Needed: 20,000 worms a year for a small, quiet gear drive that runs for hours beside a person's ear.

Datum: the motor's front face, on its shaft axis.
- The shaft is 2 mm across and ends at 18.5 mm. A boss 6 mm across takes up the first 1.5 mm.
- The shaft also stands 0.6 mm out of the motor's back, where it can be supported. The motor's bearings must take no mounting force, and the shaft must not be bent.
- The mating wheel has 40 straight teeth, module 0.5, pressure angle 20 degrees, and is 21 mm across its tips. Its centre lies at 13.5 mm, and 13 mm to the side of the shaft's axis.
- One turn of the worm moves the wheel by one tooth.
- The wheel must not be able to drive the worm; greased friction is about 0.12.
- Speed 6,000 rpm, stall torque 3.6 mN m, thrust up to 6 N.

One tooth per turn means a single start with a lead of π x 0.5 = 1.57 mm. The wheel's pitch radius is 10 mm, so the 13 mm centre distance leaves a pitch diameter of 6 mm for the worm. Its lead angle is then 4.8 degrees, under the 7 degrees or so of greased friction, and the wheel can't drive it back.

The wheel's tip circle crosses the worm's outside over 8.9 mm, so a length of 10 mm covers the whole mesh. Centred on the wheel, the worm ends flush with the shaft.

It is turned from free-cutting brass, drilled and threaded in one chucking so that bore and thread run true to each other; the seat is then reamed. Only the outer 3.5 mm of the bore grips, at 1.98 mm on the 2 mm shaft. The other 6.5 mm is opened to 2.1 mm. It guides the worm straight before the press fit begins, and the shaft's rear end takes the force.

The part in build123d (millimetres):

```python
"""Worm. Its origin is its middle, on the shaft's axis, 13.5 in front of the motor's front face.
Single start, right hand; its groove lies on +x at z = 0, and the motor's shaft enters from +z."""

import math
from build123d import *

MODULE = 0.5
WORM_PITCH_D, WORM_LENGTH, WORM_PLAY = 6, 10, 0.06
WORM_SEAT, WORM_GUIDE_D = 3.5, 2.1  # only the far end of its bore grips, so pressing it on doesn't bend the motor's shaft
WORM_LEAD, WORM_D, WORM_ROOT = math.pi * MODULE, WORM_PITCH_D + 2 * MODULE, WORM_PITCH_D - 2.5 * MODULE
MOTOR_SHAFT_D = 2
SHAFT_SEAT = MOTOR_SHAFT_D - 0.02


def post(x, y, d, root, tip, draft=0.5):
    """A round boss or core pin, d across at its tip and wider toward its root."""
    frame, high = Plane((x, y, root), x_dir=(1, 0, 0), z_dir=(0, 0, tip - root)), abs(tip - root)
    return Solid.make_cone(d / 2 + high * math.tan(math.radians(draft)), d / 2, high, frame) if draft else Solid.make_cylinder(d / 2, high, frame)


WORM_GROOVE = WORM_LEAD / 2 + WORM_PLAY - 2 * 1.25 * MODULE * math.tan(math.radians(20))  # its width at the root

flare = (WORM_D / 2 + 0.1 - WORM_ROOT / 2) * math.tan(math.radians(20))
with BuildPart() as groove:
    with BuildLine():
        turn = Helix(WORM_LEAD, WORM_LEAD, WORM_PITCH_D / 2)
    with BuildSketch(Plane.XZ):
        Polygon((WORM_ROOT / 2, -WORM_GROOVE / 2), (WORM_D / 2 + 0.1, -WORM_GROOVE / 2 - flare), (WORM_D / 2 + 0.1, WORM_GROOVE / 2 + flare),
                (WORM_ROOT / 2, WORM_GROOVE / 2), align=None)
    sweep(path=turn, is_frenet=True)
with BuildPart() as worm:
    Cylinder(WORM_D / 2, WORM_LENGTH, rotation=(0, 0, 100))
    for k in range(-4, 4):
        add(Pos(0, 0, k * WORM_LEAD) * groove.part, mode=Mode.SUBTRACT)
    Cylinder(SHAFT_SEAT / 2, WORM_LENGTH, mode=Mode.SUBTRACT)
    add(post(0, 0, WORM_GUIDE_D, WORM_LENGTH / 2, WORM_SEAT - WORM_LENGTH / 2, 0), mode=Mode.SUBTRACT)

result = worm.part
```
